Users lift this cover off a miniature thermocouple connector to wire its two terminals. Datums are the joint plane with the lower housing and the connector's mouth. The housing is 16.5 mm wide with a full-height nose, 4 mm above the joint, that ends 10.5 mm behind the mouth; the connector ends at 24 mm. M2 terminal screws stand 15 mm back and 7.9 mm apart, their heads 2.1 mm above the joint before a cable core is clamped. Two M1.6 × 5 screws enter inserts 20 mm back, 11 mm apart. A 5.5 mm grommet with a 2.5 mm bore, 2 mm long and centred 21.3 mm back on the joint, must be squeezed round a cable 2.4 to 3 mm thick. Two loose springs in the nose end 10.25 mm back, about 1.8 mm above the joint, and must not slide out; the contacts beneath reach 1 mm. Service is at 100 °C, with 4,000 a year.

The cover continues the housing's outline, so I mould it in the same PA6-GF30, with 1° of draft, finger grips along both sides and a 0.2 mm seam behind the nose.

Inside, a room 13 mm wide and 2.8 mm high clears the terminal screws by 0.7 mm, which leaves space for the cable cores under their washers. The roof above is 1.2 mm thick.

Two lugs, 3 mm wide, hang from the roof just behind the nose, down to 1.4 mm above the joint. They stand in the springs' way and still clear the contacts by 0.4 mm, so the springs need no fixing of their own.

Half of the cable entry lies in the cover. Its gland is 5.1 mm across for a 5.5 mm grommet, so closing the cover squeezes the rubber onto the cable. The screw heads sit in sinks 1.4 mm deep, below the surface.

The part in CadQuery (millimetres):

```python
"""Connector cover."""

from math import radians, tan
import cadquery as cq

PITCH = 7.9
PLUG_L = 24
PLUG_W = 16.5
PLUG_H = 8
NOSE_L = 10.5
NOSE_R, TAIL_R, EDGE_R, INSIDE_R, SEAM, DRAFT = 1, 2.5, 0.6, 0.4, 0.2, 1
GRIP_X, GRIP_PITCH, GRIPS, GRIP_R, GRIP_DEPTH = -13, 4, 3, 2.5, 0.5
COVER_SCREWS = [(-20, y) for y in (5.5, -5.5)]
COVER_SINK_D = 3.6
COVER_HOLE, COVER_SINK = 1.9, 1.4
CABLE_D = 3.8
OVERRUN = 1  # of the cores, past the wall that they pierce
STOP_X, STOP_W, STOP_Z = -11.7, 3, 1.4  # lugs of the cover behind the springs
ROOM_X = -17.4
ROOM_W = 13
ROOM_H = 2.8
GROMMET_X = -21.3
GLAND_D, GLAND_L = 5.1, 3.4  # the grommet fills 70 to 83% of the room round the cable


def housing_half():
    """The connector's outer shape above its joint, with finger grips along both sides."""
    plan = (
        cq.Sketch()
        .rect(PLUG_L, PLUG_W)
        .reset()
        .vertices("<X")
        .fillet(TAIL_R)
        .reset()
        .vertices(">X")
        .fillet(NOSE_R)
        .reset()
    )
    grip = cq.Solid.makeCone(GRIP_R, GRIP_R + PLUG_H * tan(radians(DRAFT)), PLUG_H)
    grips = (
        cq.Workplane("XY", origin=(GRIP_X, 0, 0))
        .rarray(GRIP_PITCH, PLUG_W + 2 * (GRIP_R - GRIP_DEPTH), GRIPS, 2)
        .eachpoint(lambda loc: grip.moved(loc), useLocalCoordinates=True)
    )
    return (
        cq.Workplane("XY", origin=(-PLUG_L / 2, 0, 0))
        .placeSketch(plan)
        .extrude(PLUG_H / 2, taper=DRAFT)
        .cut(grips)
        .faces(">Z")
        .edges()
        .fillet(EDGE_R)
    )


def cable_way():
    """The cable entry and the grommet's seat, half in the body and half in the cover."""
    gland = (
        cq.Workplane("YZ", origin=(GROMMET_X, 0, 0))
        .circle(GLAND_D / 2)
        .extrude(GLAND_L / 2, both=True)
    )
    return (
        cq.Workplane("YZ", origin=(-PLUG_L, 0, 0))
        .circle(CABLE_D / 2)
        .extrude(PLUG_L + ROOM_X + OVERRUN)
        .union(gland)
    )


def terminal_room():
    plan = cq.Sketch().rect(-ROOM_X, ROOM_W).reset().vertices().fillet(EDGE_R).reset()
    room = (
        cq.Workplane("XY", origin=(ROOM_X / 2, 0, 0))
        .placeSketch(plan)
        .extrude(ROOM_H, taper=DRAFT)
        .faces(">Z")
        .edges()
        .fillet(INSIDE_R)
    )
    growth = 2 * ROOM_H * tan(radians(DRAFT))
    for y in (-PITCH / 2, PITCH / 2):
        lug = (
            cq.Workplane("XY", origin=(STOP_X / 2, y, STOP_Z))
            .rect(-STOP_X, STOP_W)
            .workplane(offset=ROOM_H)
            .rect(-STOP_X + growth, STOP_W + growth)
            .loft(ruled=True)
        )
        room = room.cut(lug)
    return room


# everything in front of the drafted seam
seam_x = -NOSE_L - SEAM
lean = PLUG_H * tan(radians(DRAFT))
nose = (
    cq.Workplane("XZ")
    .polyline([(seam_x + lean, -PLUG_H), (PLUG_L, -PLUG_H), (PLUG_L, PLUG_H), (seam_x - lean, PLUG_H)])
    .close()
    .extrude(PLUG_W, both=True)
)

cover = (
    housing_half()
    .cut(nose)
    .cut(terminal_room())
    .cut(cable_way())
    .faces(">Z")
    .workplane(origin=(0, 0, 0))
    .pushPoints(COVER_SCREWS)
    .cboreHole(COVER_HOLE, COVER_SINK_D, COVER_SINK)
)

result = cover
```
